- One half of a mecanum wheel's hub. An identical half meets it back to back at the wheel's middle plane, the datum. 2,000 a year.
- Twelve rollers, 30° apart, the first at 15°. Their axes cross the middle plane at radius 41 mm and lean 45°, counter-clockwise going outward, seen from outside.
- Each roller is 15 mm thick and 37.2 mm long, and needs 0.6 mm of end play.
- Roller pins: 1.95 mm thick, 50 mm long, pointed at one end, knurled to 2.2 mm over the last 5 mm at the other. They go in after the halves are joined.
- Against the face 3 mm from the middle plane lies a 30 mm flange or a 32 mm plate. An 11.85 mm spigot passes through, and four M3 screws on a 22 mm circle, the first at 45°.
- Wheel radius on the floor 48.5 mm; room to 24 mm from the middle plane.
- 20 N on one roller, 1.0 N m on the axle.

Twelve slanted lugs on a dish would be slow to machine, and 2,000 a year justify a mould. I use PA6 with 30 % glass for stiffness.

A 3 mm web takes the screws. From it a wall 2.8 mm thick, thinning to 2.6 mm, rises to a twelve-sided rim, which stays about 1 mm inside the rolling circle. Lugs under the rim hold the rollers, their faces 37.8 mm apart. Each lug grows from 5 mm across to an oval root that covers it in plan, so the tool opens straight. Twelve ribs start at radius 17.9 mm, clear of the 32 mm plate.

Moulding the 45° seats would need a slanted core pin for each, so they are drilled to 2 mm and countersunk afterwards. Open and blind seats take turns round the half. Turned over, each open seat faces a blind one: the pin enters through one half, its knurl bites there, and its point stops in the other.

Two pegs and two holes set the halves' angle to each other.

The part in FreeCAD (millimetres):

```python
"""Right-hand hub."""

import FreeCAD as App
import Part
from FreeCAD import Vector
from math import atan2, cos, degrees, pi, radians, sin, tan

WHEEL_W = 44
ROLLERS, ROLLER_SKEW, ROLLER_R = 12, 45, 41
PIN_SEAT_D = 2
SEAT_MOUTH_D = 2.6
DRILL_POINT = 118
SEAT_DEPTHS = (12, 5.85)  # an open seat and a blind one, in whose cone the pin's point stops
SEAT_PHASE = 180 / ROLLERS  # so each open seat faces a blind one in the other half
LUG_D, LUG_GAP = 5, 37.8
LUG_ROOT, LUG_ROOT_AT = (3.2, 8.6), (40.6, 16.3)  # half axes and middle of the oval where a lug meets the rim
RIM_R, RIM_Z, RIM_CORNER = 47.5, 20, 6
LOBE, LOBE_CREST, LOBE_AT, LOBE_H = (3.6, 9), (1.2, 3), (45.5, 27), 2.5  # the rim swells behind each lug: half axes at foot and crest, radius and angle of its middle
HUB_WALL, HUB_WEB, DISH_R, DISH_TOP_R = 2.5, 3, 26, 28.3
HUB_BORE, HUB_BOLTS, HUB_BOLT_R = 12, 4, 11
PEG_D, PEG_H, PEG_R, PEG_ANGLE = 3, 2.5, 21.5, 15
RIB_T, RIB_FROM, RIB_TOP = 1.6, 17, 14
M3_CLEAR = 3.4

ORIGIN, X_AXIS, Z_AXIS = Vector(0, 0, 0), Vector(1, 0, 0), Vector(0, 0, 1)


def outline(corners, z=0):
    """A closed wire at height z through corners (u, v) or (u, v, radius)."""
    points = [Vector(c[0], c[1], z) for c in corners]
    stops = []
    for i, c in enumerate(corners):
        p = points[i]
        if len(c) == 3:
            radius = c[2]
            back = (points[i - 1] - p).normalize()
            ahead = (points[(i + 1) % len(points)] - p).normalize()
            half = back.getAngle(ahead) / 2
            reach = radius / tan(half)
            middle = (back + ahead).normalize() * (radius / sin(half) - radius)
            stops.append((p + back * reach, p + middle, p + ahead * reach))
        else:
            stops.append((p,))
    edges = []
    for this, following in zip(stops, stops[1:] + stops[:1]):
        if len(this) == 3:
            edges.append(Part.Arc(*this).toShape())
        edges.append(Part.makeLine(this[-1], following[0]))
    return Part.Wire(edges)


def oval(half_axes, x, y, z):
    """A level ellipse, longer along y, about (x, y, z)."""
    a, b = half_axes
    ellipse = Part.Ellipse(Vector(x, y + b, z), Vector(x - a, y, z), Vector(x, y, z))
    return Part.Wire([ellipse.toShape()])


def turned(profile):
    """A solid of revolution about z through (r, z)."""
    face = Part.Face(outline(profile)).rotated(ORIGIN, X_AXIS, 90)
    body = face.revolve(ORIGIN, Z_AXIS, 360)
    if body.Volume < 0:
        body.reverse()
    return body


def around(shape, count, start=0):
    """Copies of shape spaced evenly about z, the first turned by start."""
    return [shape.rotated(ORIGIN, Z_AXIS, start + i * 360 / count) for i in range(count)]


def roller_plane(hand, offset=0):
    """A roller on the x axis of a right-hand (1) or left-hand (-1) wheel turns about this plane's z."""
    plane = App.Placement(Vector(ROLLER_R, 0, 0), App.Rotation(X_AXIS, -hand * ROLLER_SKEW))
    return plane * App.Placement(Vector(0, 0, offset), App.Rotation())


def hub_moulding(hand):
    """Half a hub as moulded. Two alike meet back to back, the pegs of each in the holes of the other."""
    corner = degrees(atan2(hand * RIM_Z * tan(radians(ROLLER_SKEW)), ROLLER_R))
    under, crest = RIM_Z - HUB_WALL, WHEEL_W / 2

    lug_end = Part.Wire([Part.makeCircle(LUG_D / 2)])
    lug_end = lug_end.transformed(roller_plane(hand, LUG_GAP / 2).toMatrix())
    lug_root = oval(LUG_ROOT, LUG_ROOT_AT[0], hand * LUG_ROOT_AT[1], RIM_Z)
    lug = Part.makeLoft([lug_end, lug_root], True)

    lobe = Part.makeLoft([oval(size, LOBE_AT[0], 0, z).rotated(ORIGIN, Z_AXIS, hand * LOBE_AT[1])
                          for z, size in ((under + 0.2, LOBE), (under - LOBE_H, LOBE_CREST))], True)

    rib = Part.makeLoft([outline([(start, -t / 2), (DISH_TOP_R, -t / 2), (DISH_TOP_R, t / 2), (start, t / 2)], z)
                         for z, start, t in ((HUB_WEB - 1, RIB_FROM, RIB_T), (RIB_TOP, DISH_TOP_R - 0.6, RIB_T - 0.4))], True, True)

    # the rim starts at full height, and is turned down to RIM_Z once the lugs are in it
    hub = turned([(HUB_BORE / 2, 0), (DISH_R + HUB_WALL, 0, 1), (DISH_TOP_R + HUB_WALL - 0.4, under, 1.5), (RIM_R + 2, under), (RIM_R + 2, crest),
                  (DISH_TOP_R, crest), (DISH_R, HUB_WEB, 1.5), (HUB_BORE / 2, HUB_WEB)])
    hub = hub.multiFuse(around(lug, ROLLERS, SEAT_PHASE) + around(lobe, ROLLERS, SEAT_PHASE))
    hub = hub.cut(turned([(DISH_TOP_R + 4.5, RIM_Z), (RIM_R + 4, RIM_Z), (RIM_R + 4, crest + 2), (DISH_TOP_R + HUB_WALL - 2, crest + 2)]))

    sections = []
    for z, less in ((-PEG_H, 0.6), (crest + 1, -0.1)):  # the twelve-sided rim, with its draft
        r = RIM_R + 0.2 - less
        angles = [radians(corner + SEAT_PHASE) + i * 2 * pi / ROLLERS for i in range(ROLLERS)]
        sections.append(outline([(r * cos(a), r * sin(a), RIM_CORNER) for a in angles], z))
    hub = hub.common(Part.makeLoft(sections, True, True))

    hub = hub.multiFuse(around(rib, ROLLERS))

    peg = Part.makeCylinder(PEG_D / 2 - 0.05, PEG_H + HUB_WEB / 2, Vector(PEG_R, 0, -PEG_H))
    peg = peg.makeChamfer(0.4, [e for e in peg.Edges if e.CenterOfMass.z < -PEG_H + 0.01])
    hub = hub.multiFuse(around(peg, 2, PEG_ANGLE))

    peg_hole = Part.makeCylinder(PEG_D / 2 + 0.05, HUB_WEB + 2, Vector(PEG_R, 0, -1))
    bolt_hole = Part.makeCylinder(M3_CLEAR / 2, HUB_WEB + 2, Vector(HUB_BOLT_R, 0, -1))
    return hub.cut(around(peg_hole, 2, -PEG_ANGLE) + around(bolt_hole, HUB_BOLTS, 45))


def pin_seat(depth):
    """A drilled and countersunk hole from z = 0."""
    r, mouth = PIN_SEAT_D / 2, SEAT_MOUTH_D / 2
    return turned([(0, -0.1), (mouth + 0.1, -0.1), (r, mouth - r), (r, depth), (0, depth + r / tan(radians(DRILL_POINT / 2)))])


hand = 1

hub = hub_moulding(hand)
for k, depth in enumerate(SEAT_DEPTHS):
    seat = pin_seat(depth).transformed(roller_plane(hand, LUG_GAP / 2).toMatrix())
    hub = hub.cut(around(seat, ROLLERS // 2, SEAT_PHASE + k * 360 / ROLLERS))

result = hub
Part.show(result)
```
